A power chuck's sliding jaw carries the customer's top jaw and is drawn inward by a piston. Radii are from the chuck's axis, depths from its front face, with the jaw open.

- Guideway: 38 mm wide; 50.6 wide from 12.5 to 24 deep; 30.6 wide to 34.3; then a 14.6 mm slot to 52.3 deep, ending at radius 62. The rim is at radius 84.5. Ticks on the face beside the jaw show its travel, from radius 57 (open) to 54.25 (closed).
- Piston: T-groove 5.5 mm high, 23 wide between the centres of its 5.7 mm round ends and 28.7 overall; neck slot 14.6, lips 9 thick. Its floor is at radius 26, 16 mm deep, and slopes outward at 12.9° toward the rear.
- Cover: underside 5.5 deep; stop flat at radius 29.25; sleeve radius 24.35.
- Top jaw: 1.5 mm x 60° serration; 12 mm T-nuts, foot 18 x 7, bevelled 2.5.
- Travel 2.75 mm inward; pull 7.3 kN; grip 19 kN, 20 mm ahead of the serration.
- A million clampings, greased by gun. 6,000 a year.

At a friction of 0.075 the sloping groove turns 7.3 kN of pull into 7.3/(sin 12.9° + 0.075 cos 12.9°) = 25 kN on the T-head. The roots of its 14 mm neck are therefore drilled 5 mm round, and each ends in a 6.35 mm ball that removes the drill's corner.

The jaw is 16MnCr5, case-hardened and ground on its sides, ribs, head and serration. At 6,000 a year a drop forging pays, as the section narrows from 50 mm at the ribs to 23 at the head.

The ribs take the tilt, and half-round reliefs at their roots let the grinding wheel run out. The front has 34 teeth over 51 mm and a T-slot with bevelled lower corners. Its step stands at radius 32, so it meets the cover's flat after 2.75 mm. The ledge below passes 0.3 mm under the cover.

A nipple thread, sunk in the outer end, feeds grease to the wedge face, the head's back and both faces of the ribs.

The part in CadQuery (millimetres):

```python
"""Master jaw, open: x is the radius and -z the depth. The wedge is the piston."""

from math import atan, cos, degrees, radians, tan
import cadquery as cq

STROKE, JAW_STROKE = 12, 2.75
SLOPE = degrees(atan(JAW_STROKE / STROKE))
PLAY, GAP = 0.05, 0.3  # in ground running fits, and between faces that only pass each other
EDGE, DRILL_POINT = 0.5, 118
BODY_H = 78.6
SEAT_H = 5.5
TICK_AT = 57
SLEEVE_D, SLEEVE_PLAY = 49, 0.3  # the sleeve keeps chips out of the wedge, and doesn't guide it
JAW_W, JAW_TOP, JAW_OUT = 38, 4, 83
JAW_IN = (SLEEVE_D - SLEEVE_PLAY) / 2 + JAW_STROKE + GAP  # the closed jaw stays clear of the sleeve
RIB_W, RIB_FRONT, RIB_REAR = 50, 12.5, 24
RIB_CHAMFER = 1.2
TONGUE_W, TONGUE_REAR = 30, 34
END_FLAT_W, END_BEVEL, END_CHAMFER = 28, 15, 1.5
RELIEF_D = 3.2
WIDE_RELIEF_D, WIDE_RELIEF_END, WIDE_UNDERCUT = 4.8, 52, 0.15  # where the rib's inner end bears on the body's lip
TOOTH_PITCH, TOOTH_ANGLE, TOOTH_H, TEETH = 1.5, 60, 1.1, 34  # top jaw serration 1.5 x 60, ground
JAW_STEP = JAW_OUT - TEETH * TOOTH_PITCH
LEDGE = SEAT_H + GAP
SLOT_W, SLOT_FLOOR = 12, 13  # 12 H7, for M10 T-nuts with a bevelled foot: 18 x 7 as DIN 508, bevels 2.5
TEE_W, TEE_FRONT, TEE_REAR, TEE_END = 18.5, 5.5, 10.5, 38.3
INDEX_D, INDEX_H = 1.6, 0.3  # the notch that is read against the ticks
NIPPLE_AT, NIPPLE_SINK_D, NIPPLE_SINK_H = 22, 15, 11
NIPPLE_THREAD, NIPPLE_THREAD_L = 6, 8  # M6 x 1 for a DIN 71412 nipple
WEDGE_FRONT = 16
FLOOR_AT = 26  # the groove's floor at the wedge's front
HEAD_W, HEAD_T, NECK_W, LIP_T = 23, 5.5, 14, 9
SHOULDER = HEAD_T + LIP_T + GAP
UNDERCUT = 0.1  # the loaded roots are drilled round, and so much deeper than the ground faces
ROOT_D, ROOT_L = 5, 36.5
RUNOUT_D, RUNOUT_DEPTH, RUNOUT_UNDERCUT = 6.35, 17.5, 0.4  # each root ends in a ball, which takes away the drill's corner
CORNER_R = 0.8  # where the head's sides and the ribs' inner ends meet the jaw
HEAD_END, HEEL_X, HEEL_R = 52, 52, 5  # the head is too wide for the guideway's rear slot, so a jaw can't be thrown out
LEAD, LEAD_FACE_L, LEAD_BACK_L = 1, 3, 1.2  # lead-ins on the head's tail
JAW_SIDE, RIB_TOP, RIB_BOTTOM = (JAW_W - PLAY) / 2, -RIB_FRONT - PLAY / 2, -RIB_REAR + PLAY / 2
HEAD_IN, HEAD_OUT, HEAD_START = PLAY / 2, HEAD_T - PLAY / 2, WEDGE_FRONT - GAP
ROOT_AT = HEAD_OUT - UNDERCUT + ROOT_D / 2
RUNOUT_AT = HEAD_OUT - RUNOUT_UNDERCUT + RUNOUT_D / 2
RUNOUT_Y = NECK_W / 2 + RUNOUT_AT - ROOT_AT
LIP_POCKET_END, LIP_POCKET_R, LIP_FLOOR_R = 14, 2, 0.4  # the pockets beside the neck
FRONT_RELIEFS = [(RELIEF_D, JAW_OUT, JAW_SIDE, RIB_TOP - UNDERCUT + RELIEF_D / 2),  # diameter, and x, y, z of the outer end
                 (WIDE_RELIEF_D, WIDE_RELIEF_END, JAW_SIDE, RIB_TOP - WIDE_UNDERCUT + WIDE_RELIEF_D / 2)]
REAR_RELIEFS = [(RELIEF_D, JAW_OUT, TONGUE_W / 2, RIB_BOTTOM + UNDERCUT - RELIEF_D / 2)]
DUCT_D, DUCT_END = 5, 50
HEAD_FEED_D, HEAD_FEED_AT, HEAD_FEED_L = 3.5, 15.5, 28  # from the duct to the wedge face; places are measured along the slope
WING_PORT_D, WING_PORT_AT, WING_PORT_Y = 1.5, 22, 9.2  # from the wedge face to the head's back
RIB_FEED_D, RIB_FEED_X, RIB_FEED_AT = 3.3, 58, 20  # right across the jaw, and plugged at both ends
PLUG_THREAD, PLUG_THREAD_L = 4, 5.4
RIB_PORT_D, RIB_PORT_FRONT, RIB_PORT_REAR = 2, 21.4, 17.4  # slants through the cross hole, to both faces of a rib
GROOVE_D, GROOVE_FROM, GROOVE_TO, HEAD_GROOVE_Y = 1.6, 48, 74, 1
REAR_GROOVE_D, REAR_GROOVE_H, REAR_GROOVE_FROM, REAR_GROOVE_Y = 6.35, 0.5, 52, 18.5
WEDGE_FACE = (cq.Location((FLOOR_AT, 0, -WEDGE_FRONT), (0, -90 - SLOPE, 0))
              * cq.Location((0, 0, -HEAD_IN)))  # z points out of it, and -x rearward


def on_slope(offset, depth):
    """The point (x, z) at a depth behind the face, on a plane that lies `offset` outside the grooves' floor."""
    return FLOOR_AT + offset / cos(radians(SLOPE)) + (depth - WEDGE_FRONT) * tan(radians(SLOPE)), -depth


def drilled(d, depth, place):
    """A blind hole down the place's -z, with the drill's point."""
    hole = (
        cq.Workplane("XZ")
        .polyline([(0, 0), (d / 2, 0), (d / 2, -depth), (0, -depth - d / 2 / tan(radians(DRILL_POINT / 2)))])
        .close()
        .revolve(360, (0, 0, 0), (0, 1, 0))
    )
    return cq.Workplane(obj=hole.val().moved(place))


def rod(start, end, d):
    """A round-ended rod between two points: a grease groove or hole."""
    line = cq.Vector(end) - cq.Vector(start)
    length, r, c = line.Length, d / 2, d / 2 * cos(radians(45))
    part = (
        cq.Workplane("XZ")
        .moveTo(0, -r)
        .threePointArc((c, -c), (r, 0))
        .lineTo(r, length)
        .threePointArc((c, length + c), (0, length + r))
        .close()
        .revolve(360, (0, 0, 0), (0, 1, 0))
    )
    return cq.Workplane(obj=part.val().moved(cq.Location(cq.Plane(start, normal=line))))


flank = TOOTH_H * tan(radians(TOOTH_ANGLE / 2))
face_start = WEDGE_FRONT + (JAW_IN - on_slope(HEAD_IN, WEDGE_FRONT)[0]) / tan(radians(SLOPE))
section = [(JAW_SIDE, JAW_TOP), (JAW_SIDE, RIB_TOP),
           (RIB_W / 2 - RIB_CHAMFER, RIB_TOP), (RIB_W / 2, RIB_TOP - RIB_CHAMFER),
           (RIB_W / 2, RIB_BOTTOM + EDGE), (RIB_W / 2 - EDGE, RIB_BOTTOM),
           (TONGUE_W / 2, RIB_BOTTOM), (TONGUE_W / 2, -HEAD_END)]
jaw = (
    cq.Workplane("YZ", origin=(JAW_IN, 0, 0))
    .polyline(section + [(-y, z) for y, z in reversed(section)])
    .close()
    .extrude(JAW_OUT - JAW_IN)
)

# Side outline: the step under the cover, the wedge face with its lead-in, the heel and the serration
serration = [(JAW_STEP + k * TOOTH_PITCH + x, JAW_TOP - h)
             for k in range(TEETH) for x, h in ((-flank, 0), (0, TOOTH_H), (flank, 0))][1:]
side = (
    cq.Workplane("XZ", origin=(0, RIB_W, 0))
    .polyline(serration + [
        (JAW_OUT, JAW_TOP), (JAW_OUT, -TONGUE_REAR), (HEEL_X, -TONGUE_REAR), (HEEL_X, -HEAD_END),
        on_slope(HEAD_IN + LEAD, HEAD_END), on_slope(HEAD_IN, HEAD_END - LEAD_FACE_L),
        (JAW_IN, -face_start), (JAW_IN, -LEDGE), (JAW_STEP, -LEDGE)])
    .close()
    .extrude(2 * RIB_W)
    .edges(cq.selectors.NearestToPointSelector((HEEL_X, 0, -TONGUE_REAR)))
    .fillet(HEEL_R)
)
jaw = jaw.intersect(side)

# One side: cut back to the rib's root, the head and the neck; the head's round root and its run-out; the end's bevel and chamfer
side_cuts = []
for y, depth in ((JAW_SIDE, 0), (HEAD_W / 2, HEAD_START)):
    side_cuts.append(
        cq.Workplane("XZ", origin=(0, y, 0))
        .polyline([(0, -depth), (0, -BODY_H), on_slope(SHOULDER, BODY_H), on_slope(SHOULDER, depth)])
        .close()
        .extrude(-RIB_W / 2)
        .faces("<Y").edges()
        .fillet(CORNER_R)
    )
pocket = (
    cq.Workplane("XZ", origin=(0, NECK_W / 2, 0))
    .polyline([on_slope(HEAD_OUT, LIP_POCKET_END), on_slope(HEAD_OUT, HEAD_END - LEAD_BACK_L),
               on_slope(HEAD_OUT - LEAD, HEAD_END), (JAW_OUT, -HEAD_END), (JAW_OUT, -TONGUE_REAR),
               on_slope(SHOULDER, TONGUE_REAR), on_slope(SHOULDER, LIP_POCKET_END)])
    .close()
    .extrude(-RIB_W / 2)
    .edges("|Y and >Z")
    .fillet(LIP_POCKET_R)
)
side_cuts.append(pocket.faces("<Y").edges().sort(lambda e: e.Center().z)[-5:].fillet(LIP_FLOOR_R))
x, z = on_slope(ROOT_AT, HEAD_END + 1)
side_cuts.append(drilled(ROOT_D, ROOT_L, cq.Location((x, NECK_W / 2, z), (0, 180 - SLOPE, 0))))
x, z = on_slope(RUNOUT_AT, RUNOUT_DEPTH)
side_cuts.append(rod((x, RUNOUT_Y, z), (x, RIB_W / 2, z), RUNOUT_D))
for angle in (0, END_BEVEL):
    side_cuts.append(
        cq.Workplane("XZ", origin=(0, END_FLAT_W / 2, 0))
        .polyline([(-END_CHAMFER, JAW_TOP), (0, JAW_TOP - END_CHAMFER), (0, -HEAD_END), (RIB_W, -HEAD_END),
                   (RIB_W, JAW_TOP)])
        .close()
        .extrude(END_FLAT_W)
        .rotate((0, 0, 0), (0, 0, 1), angle)
        .translate((JAW_OUT, END_FLAT_W / 2, 0))
    )

# One side's reliefs and grease passages
reliefs = [rod((JAW_IN, y, z), (x, y, z), d) for d, x, y, z in FRONT_RELIEFS + REAR_RELIEFS]
groove_z = RIB_BOTTOM + REAR_GROOVE_H - REAR_GROOVE_D / 2
wing_port = WEDGE_FACE * cq.Location((-WING_PORT_AT, WING_PORT_Y, 0))
head_groove = WEDGE_FACE * cq.Location((-HEAD_FEED_AT, HEAD_GROOVE_Y, 0))
passages = [rod((RIB_FEED_X, RIB_PORT_FRONT, RIB_TOP), (RIB_FEED_X, RIB_PORT_REAR, RIB_BOTTOM), RIB_PORT_D),
            rod((GROOVE_FROM, RIB_PORT_FRONT, RIB_TOP), (GROOVE_TO, RIB_PORT_FRONT, RIB_TOP), GROOVE_D),
            rod((REAR_GROOVE_FROM, REAR_GROOVE_Y, groove_z), (GROOVE_TO, REAR_GROOVE_Y, groove_z), REAR_GROOVE_D),
            rod(head_groove.toTuple()[0], wing_port.toTuple()[0], GROOVE_D),
            drilled(WING_PORT_D, HEAD_T, wing_port)]
rib_feed = cq.Workplane("XZ", origin=(RIB_FEED_X, RIB_W / 2, -RIB_FEED_AT))
plug = rib_feed.circle(PLUG_THREAD / 2).extrude(PLUG_THREAD_L)
for tool in (*side_cuts, *reliefs, *passages, plug):
    jaw = jaw.cut(tool).cut(tool.mirror("XZ"))
jaw = jaw.cut(
    cq.Workplane("XZ", origin=(RIB_FEED_X, RIB_W / 2, -RIB_FEED_AT)).circle(RIB_FEED_D / 2).extrude(RIB_W)
)
jaw = jaw.cut(drilled(HEAD_FEED_D, HEAD_FEED_L, WEDGE_FACE * cq.Location((-HEAD_FEED_AT, 0, 0))))

# T-slot, closed by its cutter's radius
tee = [(SLOT_W / 2, -SLOT_FLOOR), (TEE_W / 2, -TEE_REAR), (TEE_W / 2, -TEE_FRONT)]
jaw = jaw.cut(
    cq.Workplane("YZ", origin=(TEE_END, 0, 0))
    .polyline([(0, -TEE_FRONT), (0, -SLOT_FLOOR)] + tee)
    .close()
    .revolve(360, (0, 0, 0), (0, 1, 0))
)
jaw = jaw.cut(
    cq.Workplane("YZ", origin=(TEE_END, 0, 0))
    .polyline(tee + [(-y, z) for y, z in reversed(tee)])
    .close()
    .extrude(JAW_OUT)
)
jaw = jaw.cut(
    cq.Workplane("XY", origin=(0, 0, -TEE_FRONT))
    .box(2 * JAW_OUT, SLOT_W, JAW_TOP + TEE_FRONT, centered=(True, True, False))
)
jaw = jaw.cut(
    cq.Workplane("XY", origin=(TICK_AT, JAW_SIDE + INDEX_D / 2 - INDEX_H, 0))
    .circle(INDEX_D / 2)
    .extrude(JAW_TOP)
)

nipple_hole = (
    cq.Workplane("XZ", origin=(JAW_OUT, 0, -NIPPLE_AT))
    .polyline([(0, 0), (0, NIPPLE_SINK_D / 2 + EDGE), (-EDGE, NIPPLE_SINK_D / 2),
               (-NIPPLE_SINK_H, NIPPLE_SINK_D / 2), (-NIPPLE_SINK_H, NIPPLE_THREAD / 2),
               (-NIPPLE_SINK_H - NIPPLE_THREAD_L, NIPPLE_THREAD / 2), (-NIPPLE_SINK_H - NIPPLE_THREAD_L, 0)])
    .close()
    .revolve(360, (0, 0, 0), (1, 0, 0))
)
jaw = jaw.cut(nipple_hole)
jaw = jaw.cut(drilled(DUCT_D, JAW_OUT - DUCT_END, cq.Location((JAW_OUT, 0, -NIPPLE_AT), (0, 90, 0))))

result = jaw
```
